A robot shows its touchscreen in a shallow case on the sloping front of its tower. This part is the visible front and sides of that case.

Datum: middle of the face's lower edge; v up the face, depth behind it.
- Touchscreen: glass 330 x 200 x 1.5, on a body of 310 x 180 x 14, centred at v = 124. The glass must lie flush. 1.05 kg.
- Face camera at v = 234, in a ring with a 13.9 shank and a 17 collar, sunk into the face.
- A flat back plate lies 33 deep.
- Four bosses, 16 across and 30 long, are glued behind the face at (±110, 18) and (±110, 232). They take all the fixing screws.
- No screws may show.
- Room: 400 wide, v from -20 to 285.
- 150 a year, indoors, touched by hand.

Only five sides are needed, with soft edges and no visible screws, and 150 a year don't pay for an injection tool. So I form it from 4 mm ABS, then rout and paint it. The draw stretches about 100,000 mm² of sheet to 130,000, which leaves the walls about 3 thick; a 3 mm sheet would end at 2.3.

The sides flare by 4 degrees toward the back, and the lower wall drops by 11 mm over the depth, so the part leaves its mould easily. The front edge has R10. The rim stops 0.5 short of the back plate; the bosses, not the rim, set the distance.

A pocket of 330.6 x 200.6, 1.7 deep, takes the glass and its bond: in a pocket of only the glass's 1.5, on tape 0.2 thick, the glass would stand 0.2 proud. At 1.7 it lies flush, and 1.3 of the face is left under it. The opening inside it is 310.6 x 180.6, which leaves a ledge 10 wide all round to bond the screen to: 10,000 mm² for a weight of 10 N. The camera's ring has a 14 hole in a recess 17.4 across and 1.5 deep. A recess of 20 would cut 0.3 into the glass's pocket and leave two knife edges that would chip; 17.4 leaves a wall of 1.0 there and still clears the 17 collar.

The part in build123d (millimetres):

```python
"""Screen housing. It lies on its back: the face is at z = 0 and looks along +z, v is y, and depth counts along -z."""

import math
from build123d import *

WALL = 3
SEAM = 0.5


def slope(angle):
    return math.tan(math.radians(angle))


HOUSING_H = 265
HOUSING_T = 33
HOUSING_HALF, HOUSING_R, HOUSING_EDGE_R, HOUSING_CHIN, HOUSING_DRAFT = (183, 175), (48, 16), 10, 11, 4
GLASS, GLASS_V, MONITOR = (330, 200, 1.5), 124, (310, 180, 14)
TAPE = 0.2  # bonds the glass to the floor of its pocket
FACE_V = 234
RING_RECESS = 17.4  # clears the ring's 17 collar, and leaves a wall of 1 to the glass's pocket
RING_SEAT = 14
HANGS = (Align.CENTER, Align.CENTER, Align.MAX)


def on(face, points, depth=0):
    """Places at points of a face, depth below it."""
    return [face * Pos(x, y, -depth) for x, y in points]


def level(z, points):
    """Places that look up, at height z."""
    return on(Pos(0, 0, z), points)


def bore(places, d, depth):
    """Holes that go in at places which look out of the piece."""
    with Locations(*places):
        Cylinder(d / 2, depth, align=HANGS, mode=Mode.SUBTRACT)


def pierce(places, d):
    """Holes through a shell's wall."""
    bore([at * Pos(0, 0, WALL) for at in places], d, 3 * WALL)


def cornered(points):
    """A polygon through (x, y, corner radius)."""
    with BuildSketch() as shape:
        with BuildLine():
            Polyline(*[p[:2] for p in points], close=True)
        make_face()
        for x, y, r in points:
            if r:
                fillet(shape.vertices().sort_by_distance((x, y, 0))[0], r)
    return shape.sketch


def housing_outline(depth, inset=0):
    """The screen housing's section, depth behind its face."""
    grow, chin = depth * slope(HOUSING_DRAFT) - inset, depth * HOUSING_CHIN / HOUSING_T - inset
    (low, high), (low_r, high_r) = HOUSING_HALF, HOUSING_R
    half = [(low + grow, -chin, low_r + grow), (high + grow, HOUSING_H + grow, high_r + grow)]
    return cornered(half + [(-x, y, r) for x, y, r in half[::-1]])


def housing_body(inset=0, past=0):
    with BuildPart() as body:
        loft([Pos(0, 0, -depth) * housing_outline(depth, inset) for depth in (HOUSING_T + past, inset)], ruled=True)
        fillet(body.edges().group_by(Axis.Z)[-1], HOUSING_EDGE_R - inset)
    return body.part


with BuildPart() as housing:
    add(housing_body(past=-SEAM))
    add(housing_body(WALL, 1), mode=Mode.SUBTRACT)
    for size, depth in ((GLASS, GLASS[2] + TAPE), (MONITOR, WALL)):
        with BuildSketch():
            with Locations((0, GLASS_V)):
                RectangleRounded(size[0] + 0.6, size[1] + 0.6, 4)
        extrude(amount=-depth, mode=Mode.SUBTRACT)
    bore(level(0, [(0, FACE_V)]), RING_RECESS, GLASS[2])
    pierce(level(0, [(0, FACE_V)]), RING_SEAT)

result = housing.part
```
